This piece closes a cable outlet on a motor's rear cap: it is screwed against the other half and squeezes the cable between them. The halves are joined round the cable before the cap goes on; the cap's notch is open toward the motor's front, and slides over their necks.

Datum: the joint plane, through the cable's axis; heights from the motor's axis.
- Cable 7.4 mm, leaving outward, pulled with 60 N.
- Other half: 29 mm wide, top at 38 mm, with pockets of 4.6 × 1.8 mm at ±6.2 mm and 1.75 mm pilot holes, 6.5 mm deep, at ±10.6 mm, all at height 34 mm.
- Two 2.2 × 9.5 mm tapping screws, heads 4.2 × 1.8 mm, which may not stand out.
- Cap: surface at 29.84 mm; dovetail notch 12 mm wide at height 30 mm, flanks at 30° and wider inward, narrowing 2.5° a side to a floor 5 mm from the plane.
- The motor's rear face is 8 mm from the plane; stay inside it.
- 20,000 a year, flame-retardant and insulating.

At 7 mm thick the clamp stays 1 mm inside the motor's rear face. The screws seat 4 mm from the joint, so 5.5 mm of each is left to hold in the other half, and the heads lie in 3 mm deep wells, below the surface.

Half of the cable's passage is moulded in at 7.2 mm, with three ribs at 6.4 mm that bite into the jacket. Two tongues, 4.3 × 1.5 mm and 1.5 mm high, enter the other half's pockets with 0.15 mm of play a side and line the ribs up before the screws go in.

The neck reaches 4.85 mm into the notch, just short of its floor. It has the notch's taper, and crush ribs on its flanks take up the play. PBT-GF30 is stiff enough to keep the squeeze, and it insulates; it must be the V0 grade, as the plain one burns. Pockets from the rear, with a 1.8 mm floor, keep the thick sides from sinking.

CAD program (FreeCAD, mm):

```python
"""Outlet clamp."""

import math
import FreeCAD as App
import Part
from FreeCAD import Vector

FRAME = 60
FRONT_L = 11
STACK_L = 61
STACK_FRONT = -FRONT_L
STACK_REAR = STACK_FRONT - STACK_L
OUTER_DRAFT = 1
INNER_DRAFT = 2.5
REAR_POCKET_H = 14
NOTCH_W, NOTCH_FLARE = 12, 30  # dovetail for the outlet: width at the top face, angle of its sides
CABLE_X = -81
OUTLET_W, OUTLET_H, OUTLET_R, OUTLET_EDGE_R, OUTLET_DRAFT = 29, 8, 2, 1, 1
OUTLET_SEAT = FRAME / 2 - (STACK_REAR - CABLE_X) * math.tan(math.radians(OUTER_DRAFT))  # it stands on the rear cap
OUTLET_Y, OUTLET_TOP = FRAME / 2 + OUTLET_H / 2, FRAME / 2 + OUTLET_H
NECK_Y = 26.8
NECK_PLAY = 0.15
OUTLET_CLAMP_L = 7
CLAMP_NECK_L = CABLE_X - STACK_REAR + REAR_POCKET_H - NECK_PLAY  # to the notch's floor
CRUSH_Y, CRUSH_W, CRUSH = 28.4, 0.6, 0.03  # both necks have the notch's taper, and a crush rib on each flank takes up the play
PASSAGE_D, GRIP_D, GRIP_YS, MOUTH_D = 7.2, 6.4, (28.6, 30.8, 33), 9.4  # the passage squeezes the jacket, three ribs bite 0.5 into it, and the mouth is flared
OUTLET_SCREW_X = 10.6
OUTLET_GRIP = 4
OUTLET_HOLE_D = 2.5
OUTLET_SINK_D = 4.7
CORING_X, CORING_W, CORING_H, CORING_FLOOR, CORING_R, TONGUE_H = 6.2, 1.8, 4.6, 1.8, 0.5, 1.5


def tan(angle):
    return math.tan(math.radians(angle))


def turned(x, y, angle):
    c, s = math.cos(math.radians(angle)), math.sin(math.radians(angle))
    return x * c - y * s, x * s + y * c


def rounded_outline(points, z=0, inset=0):
    """A wire through (x, y, corner radius), counterclockwise, with its sides moved in by the inset."""
    normals = []
    for (x1, y1, _), (x2, y2, _) in zip(points, points[1:] + points[:1]):
        length = math.hypot(x2 - x1, y2 - y1)
        normals.append(Vector((y1 - y2) / length, (x2 - x1) / length, 0))
    corners = []
    for i, (x, y, r) in enumerate(points):
        before, after = normals[i - 1], normals[i]
        inward = (before + after) * (1 / (1 + before.dot(after)))
        if r:
            centre = Vector(x, y, z) + inward * r
            middle = inward * (1 / inward.Length)
            corners.append([centre - n * (r - inset) for n in (before, middle, after)])
        else:
            corners.append([Vector(x, y, z) + inward * inset])
    edges = []
    for corner, following in zip(corners, corners[1:] + corners[:1]):
        if len(corner) == 3:
            edges.append(Part.Arc(*corner).toShape())
        edges.append(Part.LineSegment(corner[-1], following[0]).toShape())
    return Part.Wire(edges)


def drafted(points, amount, angle):
    """A level section drawn up or down by amount; its sides lean in by the angle."""
    end = rounded_outline(points, amount, abs(amount) * tan(angle))
    return Part.makeLoft([rounded_outline(points), end], True, True)


def dovetail(inset, low, high, rib=0.0):
    """Section of the outlet's neck between two distances from the axis; it is wider inside, so that a pull can't lift it out."""
    def flank(y, proud=0.0):
        x, lift = turned(proud, 0, NOTCH_FLARE)
        return NOTCH_W / 2 - inset / math.cos(math.radians(NOTCH_FLARE)) + (FRAME / 2 - y) * tan(NOTCH_FLARE) + x, y + lift
    crest = [flank(CRUSH_Y - CRUSH_W), flank(CRUSH_Y - CRUSH_W / 2, rib), flank(CRUSH_Y + CRUSH_W / 2, rib), flank(CRUSH_Y + CRUSH_W)] if rib else []
    half = [flank(low), *crest, flank(high)]
    return [(x, y, 0) for x, y in half] + [(-x, y, 0) for x, y in half[::-1]]


def cable_passage():
    bore, crest = PASSAGE_D / 2, GRIP_D / 2
    ribs = [point for y in GRIP_YS for point in ((bore, y - 0.7), (crest, y - 0.3), (crest, y + 0.3), (bore, y + 0.7))]
    profile = [(0, NECK_Y - 1), (bore, NECK_Y - 1), *ribs, (MOUTH_D / 2, OUTLET_TOP + 0.2), (0, OUTLET_TOP + 0.2), (0, NECK_Y - 1)]
    face = Part.Face(Part.makePolygon([Vector(0, y, r) for r, y in profile]))
    return face.revolve(Vector(0, 0, 0), Vector(0, 1, 0), 360)


def outlet_block(length):
    """What shows of one half, which lies below z = 0; the edges that lie on the cap are left sharp."""
    half = OUTLET_W / 2
    section = [(half, OUTLET_TOP, OUTLET_R), (-half, OUTLET_TOP, OUTLET_R), (-half, OUTLET_SEAT, 0), (half, OUTLET_SEAT, 0)]
    block = drafted(section, -length, OUTLET_DRAFT)
    edges = [e for e in block.Edges if e.BoundBox.ZMax < -length + 0.01 and e.CenterOfMass.y > OUTLET_SEAT + 1]
    return block.makeFillet(OUTLET_EDGE_R, edges)


def outlet_neck(length, lean):
    return drafted(dovetail(NECK_PLAY, NECK_Y, OUTLET_SEAT + 0.6, NECK_PLAY + CRUSH), -length, lean)


def outlet_clamp_blank():
    return outlet_block(OUTLET_CLAMP_L).fuse(outlet_neck(CLAMP_NECK_L, INNER_DRAFT)).removeSplitter()


def slot_outline(x, length, width, z):
    """A slot along y, centred on the outlet."""
    r, reach = width / 2, (length - width) / 2
    low, high = OUTLET_Y - reach, OUTLET_Y + reach
    return Part.Wire([
        Part.LineSegment(Vector(x + r, low, z), Vector(x + r, high, z)).toShape(),
        Part.Arc(Vector(x + r, high, z), Vector(x, high + r, z), Vector(x - r, high, z)).toShape(),
        Part.LineSegment(Vector(x - r, high, z), Vector(x - r, low, z)).toShape(),
        Part.Arc(Vector(x - r, low, z), Vector(x, low - r, z), Vector(x + r, low, z)).toShape(),
    ])


def tapered_slot(x, length, width, z, height, taper):
    lean = 2 * height * tan(taper)
    return Part.makeLoft([slot_outline(x, length, width, z), slot_outline(x, length - lean, width - lean, z + height)], True, True)


clamp = outlet_clamp_blank().cut(cable_passage())

for x in (-CORING_X, CORING_X):  # tongues that locate it in the body
    clamp = clamp.fuse(tapered_slot(x, CORING_H - 2 * NECK_PLAY, CORING_W - 2 * NECK_PLAY, 0, TONGUE_H, 5))
clamp = clamp.removeSplitter()

for x in (-CORING_X, CORING_X):
    coring = tapered_slot(x, CORING_H, CORING_W, -OUTLET_CLAMP_L, OUTLET_CLAMP_L - CORING_FLOOR, OUTLET_DRAFT)
    floor_edges = [e for e in coring.Edges if e.BoundBox.ZMin > -CORING_FLOOR - 0.01]
    clamp = clamp.cut(coring.makeFillet(CORING_R, floor_edges))

sunk = OUTLET_CLAMP_L - OUTLET_GRIP
for x in (-OUTLET_SCREW_X, OUTLET_SCREW_X):
    sink = Part.makeCone(OUTLET_SINK_D / 2 + sunk * tan(OUTLET_DRAFT), OUTLET_SINK_D / 2, sunk, Vector(x, OUTLET_Y, -OUTLET_CLAMP_L))
    hole = Part.makeCone(OUTLET_HOLE_D / 2, OUTLET_HOLE_D / 2 + OUTLET_GRIP * tan(OUTLET_DRAFT), OUTLET_GRIP, Vector(x, OUTLET_Y, -OUTLET_GRIP))
    clamp = clamp.cut(sink).cut(hole)

result = clamp.removeSplitter()
Part.show(result)
```
